A drone's rotor arm needs a root fitting that joins its tube to the body and lets it fold. Measure x along the arm from the aircraft's centre, and z from the arm's axis.

- Two body plates, 42.2 mm apart, lie above and below.
- Upright 12 mm pins stand at x = 120 (the fold) and x = 205 (the lock). They run in bushes 14 mm outside, with 20 × 1 mm flanges and 7 mm long overall, at top and bottom. In 80 of the pieces the upper one at the lock is a cup with the same seat and flange, 13 mm long overall. Allow 0.2 mm of end play.
- The arm is box tube, 30 × 40 × 1.2 mm, and begins at x = 222. Its top and bottom walls may not be drilled near the root.
- A 10 mm stop post stands at x = 215.6, 20.5 mm to one side, and should clear by 0.5 mm when locked.
- Two 4 mm power leads and one or two 2 mm signal leads pass along one side into the tube and need tying.
- Rotor thrust: 130 N upward at x = 825.
- Outdoors, in chemical spray. 120 a year.

The plates' gap, less two flanges and the end play, leaves 40 mm of height, and the stop post sets the width at 30 mm. Inside that box I want bending strength and a path for the leads, so the head is an I-beam milled from both sides of 6061-T6 flat bar, with a 3 mm web.

The lugs at the two bores are 6 mm thick, the length of a bush under its flange, and windows in the web let the pins through. The bores are reamed in line. Between them the flanges thin to 2 mm. The worst section is at x = 205: 130 × 0.62 = 81 N m on two flanges cut by a 14 mm bore gives about 29 N/mm² before notch effects.

A 50 mm spigot enters the tube with 0.1 mm a side for glue. A 3 mm cross pin at x = 235 passes the side walls at mid-height, where bending hardly stresses them. Two 4 mm holes in the web take a cable tie for the leads.

The model, in FreeCAD:

```python
"""Arm head. An I-beam that turns between the plates and plugs the arm's tube, whose root thus has no hole in a loaded wall. The leads lie in its side."""

import FreeCAD as App
import Part
from FreeCAD import Vector

ARM_W = 30
ARM_H = 40
ARM_WALL = 1.2
ARM_IN = 222
PIVOT_R, LOCK_R = 120, 205  # the two upright bores of an arm's head
HEAD_IN, HEAD_SPIGOT, HEAD_PLAY, HEAD_PIN = 106, 50, 0.1, 235
HEAD_WEB, HEAD_LUG, HEAD_WINDOW, HEAD_ROUND = 3, 6, 16, 4.5
HEAD_POCKETS = [(134, 191, 2), (227, 280, 4)]  # from, to, and how far inside the top and bottom faces
LEAD_TIE_R, LEAD_TIE_Z, LEAD_TIE_HOLE = 165, 12, 4
SEAT_BORE = 14
SEAT_CHAMFER = 0.4
PIN_D = 3
ALONG_Y = Vector(0, 1, 0)
SPIGOT_W, SPIGOT_H, HEAD_OUT = ARM_W - 2 * (ARM_WALL + HEAD_PLAY), ARM_H - 2 * (ARM_WALL + HEAD_PLAY), ARM_IN + HEAD_SPIGOT


def head_pocket(start, end, flange, y, depth):
    height = ARM_H - 2 * flange
    pocket = Part.makeBox(end - start, depth, height, Vector(start, y, -height / 2))
    corners = [e for e in pocket.Edges if abs(e.CenterOfMass.y - (y + depth / 2)) < 0.01]
    return pocket.makeFillet(HEAD_ROUND, corners)


def head_window(x):
    return head_pocket(x - HEAD_WINDOW / 2, x + HEAD_WINDOW / 2, HEAD_LUG, -HEAD_WEB, 2 * HEAD_WEB)


head = Part.makeBox(ARM_IN - HEAD_IN, ARM_W, ARM_H, Vector(HEAD_IN, -ARM_W / 2, -ARM_H / 2))
for side in (1, -1):
    corner = Vector(ARM_IN, -ARM_W / 2, side * (SPIGOT_H / 2 + HEAD_ROUND))
    head = head.cut(Part.makeCylinder(HEAD_ROUND, ARM_W, corner, ALONG_Y))  # the cutter's run-out

spigot = Part.makeBox(HEAD_SPIGOT, SPIGOT_W, SPIGOT_H, Vector(ARM_IN, -SPIGOT_W / 2, -SPIGOT_H / 2))
tip = [e for e in spigot.Edges if e.CenterOfMass.x > HEAD_OUT - 0.01 and abs(e.CenterOfMass.z) > 1]
head = head.fuse(spigot.makeChamfer(1, tip)).removeSplitter()

for y in (HEAD_WEB / 2, -HEAD_WEB / 2 - ARM_W):
    height = ARM_H - 2 * HEAD_LUG
    recess = Part.makeBox(HEAD_OUT - HEAD_IN, ARM_W, height, Vector(HEAD_IN, y, -height / 2))
    recess = recess.multiFuse([head_pocket(*pocket, y, ARM_W) for pocket in HEAD_POCKETS]).removeSplitter()
    head = head.cut(recess)

for x in (PIVOT_R, LOCK_R):
    head = head.cut(head_window(x))
    head = head.cut(Part.makeCylinder(SEAT_BORE / 2, ARM_H, Vector(x, 0, -ARM_H / 2)))
    for side in (1, -1):
        head = head.cut(Part.makeCone(SEAT_BORE / 2 + SEAT_CHAMFER, SEAT_BORE / 2, SEAT_CHAMFER,
                                      Vector(x, 0, side * ARM_H / 2), Vector(0, 0, -side)))

for z in (LEAD_TIE_Z, -LEAD_TIE_Z):
    head = head.cut(Part.makeCylinder(LEAD_TIE_HOLE / 2, ARM_W, Vector(LEAD_TIE_R, -ARM_W / 2, z), ALONG_Y))
head = head.cut(Part.makeCylinder(PIN_D / 2, ARM_W, Vector(HEAD_PIN, -ARM_W / 2, 0), ALONG_Y))

result = head.removeSplitter()
Part.show(result)
```
